Each end of a servo motor's stator needs a part that insulates the iron and shapes the coil ends. 12,000 a year. Heights are in mm from the stack's end face.

- Stack: Ø126 outside, Ø76 bore, twelve teeth 11 wide with parallel sides from radius 41 to 54, the first at 15°. The slots must stay open, with their 3 wide mouths.
- Slot insulation: aramid paper, 0.25 thick, lines each slot before winding, and wedges shut the mouths after it. Both pass through this part and stand 4.5 beyond the stack.
- Coils: enamelled wire up to 1.12, needle-wound under tension round each tooth, from radius 41.6 to 53.7. They stand up to 12.8 high.
- Between wire and iron: at least 4 of surface path.
- A temperature sensor, 9 × 5 × 2.5, lies under one coil.
- A ring-shaped circuit board, Ø120 outside and Ø80 inside, rests above the coils.
- Housing bore Ø124. The next part begins at height 20.
- The rotor, Ø74.8, passes through the middle.
- Winding up to 145 °C, then impregnated with resin.

At 145 °C and under wire tension, glass-filled PPS keeps its shape, and 12,000 a year suit a mould. The underside is flat and everything else rises from it, so the tool opens straight.

A 2 mm base repeats the stack's teeth and slots. On each tooth stand two rails up to 4.5 mm, rounded by 1.5 mm where the wire turns. They lift the wire to the ends of the slot papers, from which 4.5 mm of surface leads down to the iron. The rails need the papers for this: the wire would touch bare iron in the slots without them. The 5.4 mm between them is the sensor's bed, so any tooth can take it.

The coils would otherwise slide inward to the rotor or outward to the housing. Twelve posts at the bore and a closed rim at Ø120 fence them in. Both are 16 mm high, over 3 mm above the coils, and the rim carries the board. The inside is Ø76.8, set back 0.4 mm from the stack's bore so that it cannot touch the rotor.

CAD program (FreeCAD, mm):

```python
"""End former. Insulates the stack's end, lifts and fences in the end turns, and carries the star board."""

import math
import FreeCAD as App
import Part
from FreeCAD import Vector

SLOTS = 12
STATOR_BORE = 76
TOOTH_W, TOOTH_TIP, TOOTH_ROOT, SLOT_MOUTH, SLOT_LIP, SLOT_R = 11, 41, 54.25, 3, 39.6, 0.5
COIL_OUT = 53.7
CUFF = 4.5  # paper, wedges and saddles stand so far beyond the stack: the creepage from wire to iron
SADDLE_W, SADDLE_GAP, SADDLE_R = 10.6, 5.4, 1.5
FORMER_D, FORMER_ID, FORMER_T, FORMER_H, FORMER_RIM = 120, 76.8, 2, 16, 2
Z_AXIS = Vector(0, 0, 1)


def tan(degrees):
    return math.tan(math.radians(degrees))


def polar(radius, angle):
    return radius * math.cos(math.radians(angle)), radius * math.sin(math.radians(angle))


def turned(point, angle):
    return polar(math.hypot(*point), math.degrees(math.atan2(point[1], point[0])) + angle)


TOOTH_ANGLES = [(i + 0.5) * 360 / SLOTS for i in range(SLOTS)]


def outline(points, z=0):
    """A closed wire at height z, from (x, y) points; a third number rounds that corner."""
    places = [Vector(p[0], p[1], z) for p in points]
    corners = []
    for i, p in enumerate(points):
        corner = places[i]
        if len(p) == 2:
            corners.append((corner, None, corner))
            continue
        radius = p[2]
        back = (places[i - 1] - corner).normalize()
        ahead = (places[(i + 1) % len(places)] - corner).normalize()
        half = back.getAngle(ahead) / 2
        reach = radius / math.tan(half)
        middle = corner + (back + ahead).normalize() * (radius / math.sin(half) - radius)
        corners.append((corner + back * reach, middle, corner + ahead * reach))
    edges = []
    for i, (start, middle, end) in enumerate(corners):
        edges.append(Part.LineSegment(corners[i - 1][2], start).toShape())
        if middle is not None:
            edges.append(Part.Arc(start, middle, end).toShape())
    return Part.Wire(edges)


def slot_outline():
    """Corners of the slot that lies on +X, from one side of its mouth to the other."""
    side = [(STATOR_BORE / 2 - 1.5, -SLOT_MOUTH / 2), (SLOT_LIP, -SLOT_MOUTH / 2), turned((TOOTH_TIP, TOOTH_W / 2), -180 / SLOTS),
            (*turned((TOOTH_ROOT, TOOTH_W / 2), -180 / SLOTS), SLOT_R)]
    return [*side, (TOOTH_ROOT / math.cos(math.pi / SLOTS), 0, SLOT_R), *[(x, -y, *r) for x, y, *r in side[::-1]]]


def tooth_saddle():
    """Two rounded rails on a tooth, over which the wire turns."""
    lean, start = (CUFF - FORMER_T) * tan(2), FORMER_ID / 2 + 1.3
    section = Part.Face(outline([(SADDLE_GAP / 2, FORMER_T), (SADDLE_W / 2, FORMER_T),
                                 (SADDLE_W / 2 - lean, CUFF, SADDLE_R), (SADDLE_GAP / 2 + lean, CUFF)]))
    # x of the section runs along Y, and its y along Z
    section.Placement = App.Placement(Vector(start, 0, 0), App.Rotation(Vector(1, 1, 1), 120))
    rail = section.extrude(Vector(COIL_OUT - start, 0, 0))
    return [rail, rail.mirror(Vector(0, 0, 0), Vector(0, 1, 0))]


def tooth_post():
    """The tapered fence at the tip of the tooth that lies on +X."""
    x, height = FORMER_ID / 2 + 1.3, FORMER_H - FORMER_T
    wires = []
    for rise in (0, height):
        inset = rise * tan(1)
        a, b, radius = 2.2 / 2 - inset, TOOTH_W / 2 - inset, 0.6 - inset
        wires.append(outline([(x - a, -b, radius), (x + a, -b, radius), (x + a, b, radius), (x - a, b, radius)], FORMER_T + rise))
    return Part.makeLoft(wires, True, True)


inner = FORMER_ID / 2
plate = Part.makeCylinder(FORMER_D / 2, FORMER_T).cut(Part.makeCylinder(inner, FORMER_T))
slot = Part.Face(outline(slot_outline())).extrude(Vector(0, 0, FORMER_T))
plate = plate.cut([slot.rotated(Vector(0, 0, 0), Z_AXIS, i * 360 / SLOTS) for i in range(SLOTS)])

rim = FORMER_D - 2 * FORMER_RIM
base, height = Vector(0, 0, FORMER_T), FORMER_H - FORMER_T
fence = Part.makeCone(FORMER_D / 2, (FORMER_D - 0.4) / 2, height, base)
fence = fence.cut(Part.makeCone(rim / 2, (rim + 0.4) / 2, height, base))

tooth_parts = [tooth_post(), *tooth_saddle()]
teeth = [part.rotated(Vector(0, 0, 0), Z_AXIS, angle) for angle in TOOTH_ANGLES for part in tooth_parts]

result = plate.fuse([fence, *teeth]).removeSplitter()
Part.show(result)
```
